- The finger piece of a sprung locking pin on a pool cleaner's handle. Wet fingers pull it out by 5.2 mm against 4 to 8 N.
- Datum: the outer face of the handle.
- Pin: a knurled stainless stem, 4 mm in diameter, which stands 8.5 mm out of the handle when locked. The knob goes on last, from outside, and must never come off in use.
- It must not rub on the handle when locked.
- Room: 15 mm outward when locked, with open space beyond for the pull, and 12 mm round the stem.
- Bright yellow, in constant sun and chlorinated water; no sharp edges.
- 40,000 a year.

Fingers need something to hold, so the knob is 18 mm across with a side about 5 mm high and a domed top. It stands 0.3 mm off the handle, and a gap of 5.5 mm opens behind it as it is pulled. Whether wet fingers hold it well at 8 N is to be tried. Left square, the rim's outer and inner edges would be sharp just where the fingertips pull, so both have a radius of 0.5 mm; the mould parts where the outer one meets the side.

It is pressed on, with no screw or glue. The bore is 3.91 mm for the 4 mm stem, and the stem's knurl bites into it. The bore is blind and 8.2 mm deep; its bottom sets the knob's position and hides the steel.

A solid knob of this size would sink at the surface as it cooled. A ring-shaped recess, 6 mm deep from behind, leaves a hub and a skirt with walls of a little over 2 mm. The top above them is still over 4 mm thick, about twice as much, so the dome may sink a little there; the first mouldings must be looked at for it.

I mould it in ASA, coloured through, which keeps its yellow in the sun. All surfaces open along the axis, so a plain two-part mould makes it, gated at the rim.

The part in CadQuery (millimetres):

```python
"""Knob. Pressed onto the knurled stem of its lock pin.

z = 0 is the knob's rear face, 0.3 outside the handle's outer face; z points outward.
GRIP_OUT (that outer face) and LOCK_TIP (the locked pin's inner end) are measured from the handle's middle.
"""

import cadquery as cq

GRIP_OUT = 212.5
LOCK_TIP = 188
LOCK_STEPS = [(6, 8.6), (8, 10.1), (6, 16.8), (4, 33)]  # diameter, and where it ends from the tip

KNOB_X, KNOB_R = GRIP_OUT + 0.3, 9

seat, bore = LOCK_TIP + LOCK_STEPS[3][1] - KNOB_X, LOCK_STEPS[3][0] / 2 - 0.045
knob = (
    cq.Workplane("XZ")
    .moveTo(bore, 0)
    .lineTo(4.2, 0)
    .lineTo(4.4, 6)
    .lineTo(6.4, 6)
    .lineTo(6.8, 0)
    .lineTo(KNOB_R, 0)
    .lineTo(KNOB_R - 0.2, 5)
    .threePointArc((6.6, 9.5), (1.5, 11.4))
    .lineTo(0, 11.4)
    .lineTo(0, seat)
    .lineTo(bore, seat)
    .close()
    .revolve(360, (0, 0, 0), (0, 1, 0))
)
# Both edges of the rim are rounded, for the fingertips that pull there
knob = knob.edges("<Z").filter(lambda e: e.radius() > 5).fillet(0.5)

result = knob
```
